A 480 V switch has a steel shaft, 12 mm square and earthed, that swings 49° and carries the moving contacts. Insulating hubs of 24 mm diameter sleeve it along the poles. At each end of the row a short length of square is left bare, and this part covers it.

- Measured along the shaft from the hub's end face, the next earthed metal part starts at 5.1 mm at one end of the row and 5.3 mm at the other.
- At that face the shaft's surface is about 12 mm from the nearest live metal, which lies beside the hub. The shaft's bare steel must be 12.7 mm or more from it.
- The part turns with the shaft and carries no load except light end contact.
- It must slide on by hand over the square.
- Indoor cabinet, with warm copper and occasional arc gas nearby.
- 6,000 a year.

Bare shaft beginning at the hub's end would be about 12 mm from the live metal, just under the limit, so the sleeve has to cover at least the first millimetre or so. I make it 5 mm long, which nearly fills the space.

Its outside is 24 mm at the wide face, the hub's own diameter, so the insulation runs on with hardly a step. BMC suits the place: it insulates, does not soften near warm copper and stands arc gas better than most thermoplastics. It is compression moulded, parted at the wide face.

That sets the draft: 1° outside and 0.6° in the bore. The square bore is 12.2 mm at the wide face and closes to about 12.1 mm at the other, so it still slides over the 12 mm shaft yet cannot turn on it. With no load to carry, it needs no clip or key of its own.

CAD program (build123d, mm):

```python
"""Shaft spacer."""

from build123d import *

DRAFT = 1
RIB_DRAFT = 0.6
PLAY = 0.2
SQUARE = 12
HUB_R, SPACER_L = 12, 5
CUT = Mode.SUBTRACT


def side(x):
    """Sketch in (y, z); it extrudes toward +x."""
    return Plane.YZ.offset(x)


def circles(points, diameter, mode=Mode.ADD):
    with Locations(*points):
        Circle(diameter / 2, mode=mode)


def drafted_prism(face, length, angle):
    way = face.normal_at() * length
    prism = Solid.extrude(face, way)
    walls = [wall for wall in prism.faces() if abs(wall.normal_at().dot(way)) < 1e-6]
    return prism.draft(walls, Plane(face.center(), z_dir=way), angle)


def drafted(piece, length, angle, mode=Mode.ADD):
    """Extrude the piece's last sketch with its walls leaning in."""
    add([drafted_prism(face, length, angle) for face in piece.pending_faces], mode=mode)
    piece.pending_faces, piece.pending_face_planes = [], []


def rounds(plane, points, diameter, length, mode=Mode.ADD, taper=0, both=False):
    """Bosses, or with CUT holes, from a plane."""
    with BuildSketch(plane, mode=Mode.PRIVATE) as sketch:
        circles(points, diameter)
    if taper:
        add([drafted_prism(face, length, taper) for face in sketch.sketch.faces()], mode=mode)
    else:
        extrude(sketch.sketch, length, both=both, mode=mode)


ORIGIN = [(0, 0)]

with BuildPart() as spacer:
    rounds(side(0), ORIGIN, 2 * HUB_R, SPACER_L, taper=DRAFT)
    with BuildSketch(side(0)):
        Rectangle(SQUARE + PLAY, SQUARE + PLAY)
    drafted(spacer, SPACER_L, RIB_DRAFT, CUT)

result = spacer.part
```
